- Carries the undriven end of a dredging auger in its bearing; 60 a year.
- Datum: the end of the auger's tube, measured outward.
- Tube: 76 mm outside, wall 4, structural steel.
- Bearing: spherical roller, 35 x 72 x 23, from 28.5 to 51.5. The end wall starts at 52, with a recess 58 across and 2 deep facing the journal; it keeps the journal's end clear when the loose ring below is cut to 0.
- A hardened sleeve for the seals, bore 36 and 19.5 long, is shrunk on and ends at 25.5. A loose ring, 3 mm thick, fills the gap to the bearing; it can be cut from 0 to 6 mm to suit the welded lengths.
- A guard tube, 76 outside and 71 inside, is welded on round the sleeve's inner end.
- Load: up to 8 kN across the axis when a stone jams; no torque.
- The inner ring turns under shock. The welded auger must run true.

Welding decides most of this piece. It is of S355, like the tube it joins, and is roughed with stock left on. Once the auger is welded and straightened, sleeve seat and journal are finished between centres, so they run true whatever the weld has done. For this a 60° centre, 4 mm in the pilot, 8.5 mm across the mouth and 9 mm deep, is drilled in the journal's end when the stub is roughed; a plain end would give the lathe's centre nothing to run in. The drive stub's designer is asked for the same centre in the auger's other end.

A plug 67.8 mm across and 18 long enters the tube with 0.1 mm of gap all round. A collar, 76 across and 6 thick, takes the tube's weld on one side and the guard's on the other, and stops the sleeve.

The sleeve's seat is 36.04 mm, for the shrink fit. It ends at 25, half a millimetre inside the sleeve, so the loose ring bears on the sleeve. The journal, 35.02 mm, grips the inner ring against shock, and the sleeve slides over it freely. It ends at 49, short of the wall.

At the collar, 8 kN × 34 mm on 36 mm gives 59 MPa; the bearing sets the size, not strength.

The part in build123d (millimetres):

```python
"""Idle stub."""

import math
from build123d import *

LEAD_IN = 0.8
HEAD_WIDTH = 600
END_PLATE_T = 10
HOOD_HALF = HEAD_WIDTH / 2 - END_PLATE_T
AUGER_TUBE_D, AUGER_TUBE_WALL, AUGER_TUBE_HALF = 76, 4, 238
STUB_PLUG, STUB_COLLAR, AUGER_FLOAT = 18, 6, 0.5  # each bearing may float that much either way
AUGER_SPACER = 3  # 0 to 6: it is cut to suit the welded hood and auger
STUB_TIGHT = 0.02  # m5, since the inner rings turn under shock
SLEEVE_BORE, SLEEVE_TIGHT = 36, 0.04  # the sleeve passes freely over the journal
AUGER_BEARING = (35, 72, 23)
CENTRE_HOLE = (4, 8.5, 9)  # pilot, mouth and depth


def polar(radius, angle, centre=(0, 0)):
    return (centre[0] + radius * math.cos(math.radians(angle)), centre[1] + radius * math.sin(math.radians(angle)))


def heading(a, b):
    return math.degrees(math.atan2(b[1] - a[1], b[0] - a[0]))


def chamfered(section):
    """A half section (r, z); a corner (r, z, c) is chamfered by c."""
    points = []
    for before, corner, after in zip(section[-1:] + section, section, section[1:] + section[:1]):
        if len(corner) == 3:
            points += [polar(corner[2], heading(corner, other), corner) for other in (before, after)]
        else:
            points.append(corner)
    return points


def half_section(section):
    """The face that a round piece is revolved from."""
    with BuildSketch(Plane.XZ) as shape:
        Polygon(*chamfered(section), align=None)
    return shape.sketch


STUB_SHOULDER = HOOD_HALF - AUGER_FLOAT - AUGER_BEARING[2] - AUGER_TUBE_HALF
STUB_JOURNAL_R = (AUGER_BEARING[0] + STUB_TIGHT) / 2
IDLE_STUB_END = HOOD_HALF - AUGER_SPACER
SLEEVE_SEAT_R, SLEEVE_SEAT_END = (SLEEVE_BORE + SLEEVE_TIGHT) / 2, STUB_SHOULDER - 0.5


def stub_section(*beyond):
    """From the plug in the tube, over the collar and the seat of the seals' sleeve, to the journal."""
    plug = AUGER_TUBE_D / 2 - AUGER_TUBE_WALL - 0.1
    return [(0, -STUB_PLUG), (plug, -STUB_PLUG, 1.5), (plug, 0), (AUGER_TUBE_D / 2, 0), (AUGER_TUBE_D / 2, STUB_COLLAR, LEAD_IN), *beyond, (0, beyond[-1][1])]


def idle_stub_section():
    end = SLEEVE_SEAT_END - AUGER_SPACER
    return stub_section((SLEEVE_SEAT_R, STUB_COLLAR), (SLEEVE_SEAT_R, end - LEAD_IN), (STUB_JOURNAL_R, end), (STUB_JOURNAL_R, IDLE_STUB_END - AUGER_TUBE_HALF, LEAD_IN))


def centre_hole_section():
    """A 60° centre in the journal's end; the welded auger is finished on it."""
    (pilot, mouth, depth), end = CENTRE_HOLE, IDLE_STUB_END - AUGER_TUBE_HALF
    cone, point = (mouth - pilot) / 2 / math.tan(math.radians(30)), pilot / 2 / math.tan(math.radians(60))
    return [(0, end - depth), (pilot / 2, end - depth + point), (pilot / 2, end - cone), (mouth / 2, end), (0, end)]


with BuildPart() as stub:
    revolve(half_section(idle_stub_section()), Axis.Z)
    revolve(half_section(centre_hole_section()), Axis.Z, mode=Mode.SUBTRACT)

result = stub.part
```
